- Removable left wall of a steriliser's cabinet. Service staff must be able to take it off while the lid is locked.
- Datum: outer face, mid-length (y, rear positive), top of the base plate (z).
- Base plate: its edge lies 9 mm inside the face. It has 5 mm holes 17 mm inside, at y = 0 and ±200.
- Fixed rail above: underside at z = 702. Two 4 mm pegs hang 6.8 mm below it, 14 mm inside the face, at y = ±200.
- Front and rear panels: edges at y = ±252.5.
- Circuit breaker: front 54 mm wide and 60 mm high, 6 mm behind the face, centred at y = -117.5, z = 531. Its toggle is worked from outside.
- Fan: 120 mm square, 37 mm behind the face, centred at y = -92.5, z = 89. It needs air, and fingers must not reach it.
- The panel is wiped with 70% ethanol and must be earthed.
- 600 a year.

Removal under a locked lid decides how this panel is held. The pegs only locate its top, through 5 mm holes, and three screws from below hold its foot. The panel is 701 mm high, 1 mm short of the rail. With the screws out, its foot swings out about 18 mm, its 25 mm lip clears the base plate's edge, and the panel drops about 6 mm off the pegs.

It is 1.2 mm DC01, laser cut, bent and powder coated. Lips at top and bottom and 12 mm returns at the ends stiffen the flat sheet, with open corners where the bends meet. Its 504 mm length leaves 0.5 mm seams.

The breaker's window is 48 × 62 mm, so the sheet overlaps the breaker by 3 mm at each side. Eighty 7 mm holes cover the whole fan and give 80 × π × 3.5² = 3,080 mm² for air. Each is too small for a finger. A 5 mm hole in the lower lip takes the earth stud.

The model, in CadQuery:

```python
"""Left panel. Its face lies on x = 0, and z counts from the floor: the base plate's top is at z = 85. Its top is only pegged, so it comes off while the lid is locked."""

import cadquery as cq

FRONT = -345
REAR = 310
FLOOR = 85
PLATE_Z = 787
MID_Y, DEPTH = (FRONT + REAR) / 2, REAR - FRONT
SKIN = 1.2
WING, LIP, SEAM = 75, 25, 0.5
SIDE_L = DEPTH - 2 * (WING + SEAM)
FOOT_IN, DECK_IN = 17, 14  # lines of the foot screws and of the pegs, in from the face
SIDE_FEET = (-200, 0, 200)
SIDE_TOPS = (-200, 200)
BREAKER_Y, DIN_Z, VENT_Y, VENT_Z = -135, 616, -136, 174
PANEL_STUD = (100, 15)


def channel(width, length, height, z, bends):
    """A channel of bent sheet, open towards +x, with its bends along the given axis."""
    along_y = bends == "Y"
    inner_l = length if along_y else length - 2 * SKIN
    inner_h = height - 2 * SKIN if along_y else height
    inner_z = z + SKIN if along_y else z
    edges = f"|{bends} and <X"
    inside = (
        cq.Workplane("XY", origin=(SKIN, 0, inner_z))
        .box(width, inner_l, inner_h, centered=(False, True, False))
        .edges(edges)
        .fillet(SKIN)
    )
    return (
        cq.Workplane("XY", origin=(0, 0, z))
        .box(width, length, height, centered=(False, True, False))
        .edges(edges)
        .fillet(2 * SKIN)
        .cut(inside)
    )


top = PLATE_Z - 2 * SEAM

# face with the top and bottom lips, then the side lips
panel = channel(LIP, SIDE_L - 8, top - FLOOR, FLOOR, "Y").union(
    channel(12, SIDE_L, top - FLOOR - 8, FLOOR + 4, "Z")
)

# screw, stud and peg holes
feet = (
    cq.Workplane("XY", origin=(0, 0, FLOOR))
    .pushPoints([(FOOT_IN, y) for y in SIDE_FEET])
    .circle(1.6)
    .extrude(5, both=True)
)
stud = (
    cq.Workplane("XY", origin=(PANEL_STUD[1], -PANEL_STUD[0], FLOOR))
    .circle(2.5)
    .extrude(5, both=True)
)
pegs = (
    cq.Workplane("XY", origin=(0, 0, top))
    .pushPoints([(DECK_IN, y) for y in SIDE_TOPS])
    .circle(2.5)
    .extrude(5, both=True)
)
panel = panel.cut(feet).cut(stud).cut(pegs)

# breaker window and vent
breaker = (
    cq.Workplane("YZ", origin=(0, BREAKER_Y - MID_Y, DIN_Z))
    .rect(48, 62)
    .extrude(SKIN)
)
vent = (
    cq.Workplane("YZ", origin=(0, VENT_Y - MID_Y, VENT_Z))
    .rarray(20, 20, 10, 8)
    .circle(3.5)
    .extrude(SKIN)
)

result = panel.cut(breaker).cut(vent)
```
